On a small survey aircraft, a removable nose meets a bonded fuselage shell. This part joins the two. Datum: thrust line; x forward, y left, z up, in mm.

- The seam is at x 445. The outside there has half width 84, z −75 to 98, widest at z 18, and narrows forward.
- The shell is 1.1 thick behind the seam; the nose is 1.3 thick ahead of it. The nose must slide on and off; the shell joint is permanent.
- A keel strip inside the shell ends at x 431.9.
- Four M3 screws come square through the nose at x 451.5: two at y ±80.1, z 45.3 and two at y ±53.5, z −53.1.
- During assembly a fuel cell passes through; its elbows reach y ±77 between z 0 and 10.
- The launch line pulls the nose with 230 N.
- Make ten a year.

The part has to follow two slightly different inside surfaces and hold four screw threads, yet leave the middle clear. Powder-printed PA12 makes that oval in one piece without a form.

It reaches 13 mm each side of the seam. The rear half lies 0.15 mm inside the shell for adhesive, and the front half has 0.2 mm of play under the nose. The wall is about 2 mm behind the seam and 1.8 mm ahead, thin enough for the fuel cell's elbows to pass.

A wall that thin cannot hold a thread. Each screw therefore has an 8 mm boss standing about 3.5 mm inward, bored 4 mm for a heat-set M3 insert. Shared evenly, the launch pull is 58 N a screw. The bosses point square to the skin, so the screw heads sit flat on the nose.

The part in FreeCAD (millimetres):

```python
"""Nose ring. Bonded into the shells; the nose slides onto it."""

import math
import FreeCAD as App
import Part
from FreeCAD import Vector

HULL = [  # station, half width, keel, widest line, crown
    (-468, 4, 31, 37, 42), (-420, 17, 16, 37, 54), (-350, 34, -2, 36, 70), (-290, 47, -17, 35, 83),
    (-225, 60, -31, 34, 94), (-140, 75, -47, 33, 107), (-50, 87, -61, 32, 117), (60, 96, -72, 31, 125),
    (170, 99, -77, 29, 126), (270, 98, -79, 26, 123), (360, 93, -78, 22, 114), (445, 84, -75, 18, 98),
    (520, 73, -69, 12, 81), (590, 58, -57, 6, 62), (620, 49, -48, 3, 50), (644, 39, -39, 0, 39)]
FULLNESS = 2.35  # of the upper half of a section; 2 is an ellipse
NOSE_SEAM = 445
NOSE_END = HULL[-1][0]
SHELL_WALL = 1.1
NOSE_WALL = 1.3
LINING = SHELL_WALL + 0.15  # outside of the hull to what is bonded into it
RING_LAP = 13
NOSE_SCREW_ANGLES = (70, -70, 140, -140)  # from the crown, as on_hull takes them


def rad(angle):
    return math.radians(angle)


def polar(r, angle):
    return r * math.cos(rad(angle)), r * math.sin(rad(angle))


def peg(d, start, way, length):
    """A cylinder that starts at a point."""
    return Part.makeCylinder(d / 2, length, start, way)


def spline(points, start, end):
    """A cubic through points at the parameters 0, 1, 2 and so on, with the given derivatives at its ends."""
    last = len(points) - 1
    poles = [points[0], points[0] + start / 3] + points[1:-1] + [points[-1] - end / 3, points[-1]]
    for _ in range(40):  # each round brings the poles closer to a curve through the points
        for k in range(1, last):
            a = 1 / 4 if k == 1 else 1 / 6
            b = 1 / 4 if k == last - 1 else 1 / 6
            poles[k + 1] = (points[k] - poles[k] * a - poles[k + 2] * b) / (1 - a - b)
    curve = Part.BSplineCurve()
    curve.buildFromPolesMultsKnots(poles, [4] + [1] * (last - 1) + [4], [float(k) for k in range(last + 1)], False, 3)
    return curve.toShape()


def hull_row(x):
    """Half width, keel, widest line and crown at a station, on a fair curve through HULL."""
    k = min(max(sum(r[0] <= x for r in HULL) - 1, 0), len(HULL) - 2)
    step = HULL[k + 1][0] - HULL[k][0]
    t = (x - HULL[k][0]) / step

    def slope(i, j):
        a, b = HULL[max(i - 1, 0)], HULL[min(i + 1, len(HULL) - 1)]
        return (b[j] - a[j]) / (b[0] - a[0]) * step

    return [(1 - t) ** 2 * ((1 + 2 * t) * HULL[k][j] + t * slope(k, j)) + t * t * ((3 - 2 * t) * HULL[k + 1][j] + (t - 1) * slope(k + 1, j)) for j in (1, 2, 3, 4)]


def hull_sizes(x, inset=0.0):
    """The same, inset square to the skin, with the fullness, which fades to a circle at the motor."""
    (width, keel, mid, crown), ahead = hull_row(x), hull_row(x + 1)
    width, keel, crown = (v + way * inset * math.hypot(1, w - v) for v, w, way in ((width, ahead[0], -1), (keel, ahead[1], 1), (crown, ahead[3], -1)))
    return width, keel, mid, crown, 2 + (FULLNESS - 2) * math.tanh(max(NOSE_END - x, 0) / 60)


def half_outline(x, inset, side):
    """One side of a section, from keel to crown."""
    width, keel, mid, crown, n = hull_sizes(x, inset)
    points = []
    for k in range(13):
        c, s = polar(1, 15 * k - 90)
        r = (abs(c) ** n + abs(s) ** n) ** (-1 / n) if s > 0 else 1
        points.append(Vector(x, side * width * c * r * (0 < k < 12), mid + s * r * (crown - mid if s > 0 else mid - keel)))
    ways = [Vector(0, way * side * width * math.pi / 12, 0) for way in (1, -1)]
    return spline(points, *ways)


def stations(aft, front, step=30):
    count = max(round((front - aft) / step), 2)
    return [aft + (front - aft) * k / count for k in range(count + 1)]


def hull(aft, front, inset=0.0):
    """The solid fuselage between two stations."""
    sections = [Part.Wire([half_outline(x, inset, side) for side in (1, -1)]) for x in stations(aft, front)]
    return Part.makeLoft(sections, True, False, False, 8)


def on_hull(x, angle):
    """The point of the skin at a station, and the way out there. The angle runs from the crown toward the left, on a round that is then stretched to the hull's width and heights."""
    def point(x, angle):
        width, keel, mid, crown, n = hull_sizes(x)
        s, c = polar(1, angle)
        r = (abs(c) ** n + abs(s) ** n) ** (-1 / n) if s > 0 else 1
        return Vector(x, width * c * r, mid + s * r * (crown - mid if s > 0 else mid - keel))

    along, around = point(x + 1, angle) - point(x - 1, angle), point(x, angle + 0.5) - point(x, angle - 0.5)
    return point(x, angle), along.cross(around).normalize()


NOSE_SCREWS = [on_hull(NOSE_SEAM + RING_LAP / 2, angle) for angle in NOSE_SCREW_ANGLES]

aft, front = NOSE_SEAM - RING_LAP, NOSE_SEAM + RING_LAP
ring = hull(aft, NOSE_SEAM - 0.5, LINING)
ring = ring.fuse(hull(NOSE_SEAM - 0.5, front, NOSE_WALL + 0.2))
ring = ring.cut(hull(aft - 1, front + 1, NOSE_WALL + 2))
ring = ring.fuse([peg(8, p - out * (NOSE_WALL + 1), -out, 4.5) for p, out in NOSE_SCREWS])
ring = ring.cut([peg(4, p - out * 8, out, 16) for p, out in NOSE_SCREWS])

result = ring.removeSplitter()
Part.show(result)
```
